Turns the shaft of one gripper jaw; two per robot, 400 a year. Datum: the shaft's axis, with 0° horizontally outward when the jaw is open.

- Shaft: 35 mm, ground, with a 10 x 8 x 25 mm key at 0°. The key only sets the angle; the torque must pass without play.
- Drive: two links, 26 mm apart inside, on a 12 mm pin that is 60 mm from the axis at 130°. The pin turns in a lined bush, 14 mm outside and 25 mm long.
- Worst torque 300 N m, which puts 5.1 kN on the pin.
- The jaw turns 51°, and the pin passes over the shaft on its way. A flat plate lies 77 mm above the axis.
- The lever must come off the shaft for repair. Dust.

Torque without play rules out relying on the key, so the hub is slit and clamps the shaft. One M10 screw, 27 mm from the axis, draws a 2 mm slit shut. At 75 N m it should hold about 490 N m, an estimate still to be tested, against the 300 asked. Loosened, it lets the lever slide off.

The lever is cut from 25 mm S355 plate, which fits between the links with 0.5 mm on each side and gives the bush its full length. Rolled plate of this size may be more than 1 mm too thick, and would then jam between the links, so any lever over 25.5 mm is milled to 25 mm before it is bored. Pressure in the bush is 5,100 / (12 × 25) = 17 MPa.

The eye is 26 mm across. As it passes over the shaft it reaches 60 + 13 = 73 mm, 4 mm below the plate. From there the web widens to a hub of 32 mm radius.

The clamping lug points to 270°, away from both plate and links. Laser cutting gives the outline; bore, keyway, bush hole and slit follow, then zinc plating.

CAD program (CadQuery, mm):

```python
"""Jaw lever."""

import math
import cadquery as cq

KEY_RISE = 3.3
JAW_X, JAW_Z, JAW_SHAFT_D = 308, -173, 35
JAW_KEY = 10
SLIT, JAW_LUG_L, JAW_LUG_W, JAW_LUG_SCREW = 2, 39, 56, 27
LEVER_L = 60
LEVER_T = 25
LEVER_HUB_R = 32
TOGGLE_X, TOGGLE_Z, TOGGLE_OPEN, TOGGLE_THROW, TOGGLE_SPREAD = 232, -120, 45, 42, 125
TOGGLE_LINK_L = 46
TOGGLE_BUSH = 14
TOGGLE_EYE = 26
CLEARANCE = {3: 3.4, 4: 4.5, 5: 5.5, 6: 6.6, 8: 9, 10: 11, 12: 13.5, 16: 17.5, 20: 22, 24: 26}


def polar(length, angle):
    return cq.Vector(length * math.cos(math.radians(angle)), length * math.sin(math.radians(angle)), 0)


def slant(way):
    return math.degrees(math.atan2(way.y, way.x))


def apex(a, from_a, b, from_b):
    """The point at these distances from a and b, to the left of the line from a to b."""
    base = (b - a).Length
    return a + polar(from_a, slant(b - a) + math.degrees(math.acos((from_a ** 2 + base ** 2 - from_b ** 2) / (2 * from_a * base))))


def lobe(radius, x, y, at, thickness):
    """A round end about the origin of `at`, with tangents to the corners (x, -y) and (x, y)."""
    touch = polar(radius, math.degrees(math.atan2(y, x) + math.acos(radius / math.hypot(x, y))))
    return (
        cq.Workplane(at)
        .moveTo(touch.x, -touch.y)
        .lineTo(x, -y)
        .lineTo(x, y)
        .lineTo(touch.x, touch.y)
        .threePointArc((-radius, 0), (touch.x, -touch.y))
        .close()
        .extrude(thickness)
    )


JAW_AT, TOGGLE_AT = cq.Vector(JAW_X, JAW_Z, 0), cq.Vector(TOGGLE_X, TOGGLE_Z, 0)
KNEE = TOGGLE_AT + polar(TOGGLE_THROW, TOGGLE_OPEN - TOGGLE_SPREAD)
LEVER_TIP = apex(KNEE, TOGGLE_LINK_L, JAW_AT, LEVER_L) - JAW_AT
HUB_BORE = JAW_SHAFT_D + 0.02

arm = lobe(
    TOGGLE_EYE / 2,
    LEVER_L,
    LEVER_HUB_R - 4,
    cq.Plane(origin=LEVER_TIP, xDir=-LEVER_TIP, normal=(0, 0, 1)),
    LEVER_T,
)

clamp_lug = (
    cq.Workplane("XY")
    .box(JAW_LUG_W, JAW_LUG_L, LEVER_T, centered=(True, True, False))
    .translate((0, -JAW_LUG_L / 2, 0))
    .edges("|Z and <Y")
    .fillet(2)
)

# DIN 6885 keyway in a hub, along x
keyway = cq.Workplane("XY").box(JAW_SHAFT_D / 2 + KEY_RISE, JAW_KEY, LEVER_T, centered=(False, True, False))

slit = (
    cq.Workplane("XY")
    .box(SLIT, JAW_LUG_L + 1, LEVER_T, centered=(True, True, False))
    .translate((0, -(JAW_LUG_L + 1) / 2, 0))
)

# Clear as far as the slit, and tapped through beyond it; threads are plain, at their major diameter
screw = cq.Workplane("YZ", origin=(0, -JAW_LUG_SCREW, LEVER_T / 2))
clear = screw.circle(CLEARANCE[10] / 2).extrude(JAW_LUG_W / 2 + 3)
tapped = screw.circle(10 / 2).extrude(-(JAW_LUG_W / 2 + 3))

lever = (
    cq.Workplane("XY")
    .circle(LEVER_HUB_R)
    .extrude(LEVER_T)
    .union(arm)
    .union(clamp_lug)
    .faces(">Z")
    .workplane(origin=(0, 0, 0))
    .cskHole(HUB_BORE, HUB_BORE + 2 * 0.8, 90)  # the fit has a lead-in
    .pushPoints([(LEVER_TIP.x, LEVER_TIP.y)])
    .hole(TOGGLE_BUSH)
    .cut(keyway)
    .cut(clear)
    .cut(tapped)
    .cut(slit)
)

result = lever
```
